We need an upright for the welded chassis of a small tracked robot, 80 a year. It ties the frame's top tube to the tower that carries the arm.

Measure down from the top tube's centreline. That tube is 22 mm across, runs level to the rear and ends in a 45 degree mitre whose outer corner is at the top front. Two 5 mm steel ledges have a round notch in each side edge for the upright's inner side, of 11.2 mm radius, 7.2 mm deep and open outward; their top faces are at 55 and 263 mm. A side plate touches the upright's outer side from 260 to 300 mm. Nothing may hang below 310 mm. All joints are welded, and a rubber plug to suit closes the lower end.

The tower and arm put up to 20 N m of bending into each upright, jolts included. It works in damp greenhouses and is painted with the frame.

The ledges' notches of 11.2 mm radius and the 22 mm top tube both point to 22 mm round tube, which lies in the notches with a 0.2 mm gap for welding. I take a 2 mm wall in S235. Its section modulus is 577 mm³, so 20 N m gives 35 MPa, far below the steel's 235, and the wall is thick enough to weld easily.

The upper end is sawn at 45 degrees to match the top tube, with the long side forward. On the centreline the post is 296 mm long, 307 at the front and 285 at the back. That takes it past both ledges and along nearly the whole side plate, and leaves room for the plug above the 310 mm limit.

There are no holes. Two saw cuts make the piece. The ledges' notches set its place fore and aft; they are open outward, so the jig must hold the post in them, at its height and with its mitre turned to the top tube.

CAD program (CadQuery, mm):

```python
"""Post. It stands on z = 0 with z up and x forward; the top tube's centreline, from which the brief measures down, is at z = 296."""

import cadquery as cq

STRUT_TOP = (568, 428)
TUBE_D = 22
TUBE_WALL = 2
HOOP_Z = STRUT_TOP[1]
POST_FOOT = 132

height = HOOP_Z - POST_FOOT

# Everything above the 45 degree face, which rises towards the front
above = (
    cq.Workplane("XZ")
    .polyline([
        (-TUBE_D, height - TUBE_D),
        (TUBE_D, height + TUBE_D),
        (-TUBE_D, height + TUBE_D),
    ])
    .close()
    .extrude(TUBE_D, both=True)
)

post = (
    cq.Workplane("XY")
    .circle(TUBE_D / 2)
    .circle(TUBE_D / 2 - TUBE_WALL)
    .extrude(height + TUBE_D)
    .cut(above)
)

result = post
```
